A car jack's arm swings on this pin inside its leg. The leg is a channel of 3 mm sheet, 48 mm over its outsides and 42 mm inside. The arm is another channel, 41 mm wide with 4 mm walls, and must swing freely after assembly and ten years later. Measure from the middle of the leg's width.

At the worst point the arm pushes on the pin with 14.9 kN, shared equally by its two walls and passed on to the leg's two walls. Movement is slow, about 90° per lift, a few times a year, greased once. The pin must never work out, and the leg's walls must not be squeezed onto the arm. Holes in both channels can be pierced to suit. Annual need: 200,000.

The pin must lock to the leg without squeezing it, so I use a shoulder rivet. Its 14 mm body ends in a shoulder 21 mm from the middle, against the inside of one wall. A 12 mm tail passes through that wall and is riveted over to 15 mm. Only this wall is clamped.

At the other end an 18 mm head, 3 mm thick, stands 0.4 mm clear of the leg. The shoulder alone seats, whatever the channel's width does within its scatter.

Each side carries 7.45 kN. Shear in the tail is 7,450 / 113 = 66 MPa. The walls' centres are 4 mm apart, so the body's bending stress is 7,450 N × 4 mm / 269 mm³ = 111 MPa. Bearing on the 3 mm wall is 207 MPa at the tail.

C10C steel is soft enough to head cold and to rivet, and strong enough for these stresses.

CAD program (FreeCAD, mm):

```python
"""Arm pin."""

import FreeCAD as App
import Part
from FreeCAD import Vector

ARM_PIN = (14, 12, 18, 15)  # the riveted head is a little large, to cover a tail that bears 7.5 kN
PIN_HEAD_H = 3
HEAD_RELIEF = 0.4  # under the lower head, so that the shoulder alone seats
LEG_T = 3
LEG_HALF = 24


def pin_profile(sizes, half, wall):
    """Half section of a shoulder rivet, tail up. One wall is clamped between shoulder and riveted tail; the head stands just clear of the other."""
    body, tail, head, cap = (d / 2 for d in sizes)
    top, under, edge = half + PIN_HEAD_H, -half - HEAD_RELIEF, 0.6
    bottom = under - PIN_HEAD_H
    return [
        (0, bottom),
        (head - edge, bottom),
        (head, bottom + edge),
        (head, under),
        (body, under),
        (body, half - wall - edge),
        (body - edge / 2, half - wall),
        (tail, half - wall),
        (tail, half),
        (cap, half),
        (cap, top - edge),
        (cap - edge, top),
        (0, top),
    ]


profile = [Vector(x, 0, z) for x, z in pin_profile(ARM_PIN, LEG_HALF, LEG_T)]

face = Part.Face(Part.makePolygon(profile + [profile[0]]))
result = face.revolve(Vector(0, 0, 0), Vector(0, 0, 1), 360)
Part.show(result)
```
